- An endless toothed belt pulls a small carriage to and fro. This part fixes the belt to it.
- Datum: the belt's centre line, where it lies against a flat upright lug on the carriage.
- Belt: 6 mm wide, 1.2 mm thick, running horizontally.
- Lug: 16 mm wide along the belt, with M3 threads 5.2 mm above and 5.2 mm below the datum.
- Room: the carriage's top face is 9 mm below the datum, and a fixed sheet 12 mm above.
- The belt pulls with 23 N at most, in both directions, and must not slip or be cut.
- The part comes off when a belt is changed.
- 400 a year, dry and enclosed.

A flat plate, screwed on above and below the belt, is enough. With a friction of 0.3 on both faces, 23 N needs only 23 / 0.6 = 38 N of squeeze, and two M3 screws give several hundred.

The plate is laser cut from 1.9 mm aluminium. A squeeze of 200 N bends it between the screws with 100 × (5.2 − 1.5) = 370 N mm. Over 16 × 1.9² / 6 = 9.6 mm³ that is 38 MPa, so it stays flat and grips the belt's full width. But the whole pull of the screws goes through the belt, and at the usual 1 N m each gives about 1 / (0.2 × 0.003) = 1700 N. That would be over 600 MPa, and bend the plate for good. So the screws are tightened to 0.15 N m only. Each then gives 250 N, and the plate bears 250 × 3.7 / 9.6 = 96 MPa, where 5052-H32 sheet yields at 160 MPa or more. The belt is still held with 500 × 0.6 = 300 N. Screws as loose as that can work out as the rubber settles and the pull reverses, so a drop of low-strength threadlocker secures them. They still come out with a hand driver when the belt is changed.

It is 16 mm long, like the lug, to use all the belt there is to hold. At 17 mm high it reaches 8.5 mm each way, and clears the carriage's top by 0.5 mm.

The 3.4 mm holes are 10.4 mm apart. Between the screws that leaves 7.4 mm for the 6 mm belt. The corners have a 2 mm radius, and tumbling takes the sharp edges off, so the belt isn't cut.

CAD program (build123d, mm):

```python
"""Belt clamp, drawn lying flat: x runs along the belt, y up from its centre line, and z = 0 is the face that presses on the belt."""

from build123d import *

PASS = {3: 3.4, 4: 4.5, 5: 5.5, 6: 6.6}  # clearance holes
THICK = 1.9
LUG_W = 16
CLAMP_H, CLAMP_SCREWS = 17, 10.4
CUT = Mode.SUBTRACT


def holes(d, places, plane=Plane.XY, depth=2 * THICK):
    """Holes through a sheet that lies at the plane."""
    with BuildSketch(plane) as pattern:
        with Locations(*places):
            Circle(d / 2)
    extrude(pattern.sketch, depth, both=True, mode=CUT)


def span(length):
    return -length / 2, length / 2


with BuildPart() as clamp:
    with BuildSketch():
        RectangleRounded(LUG_W, CLAMP_H, 2)
    extrude(amount=THICK)
    holes(PASS[3], [(0, v) for v in span(CLAMP_SCREWS)])

result = clamp.part
```
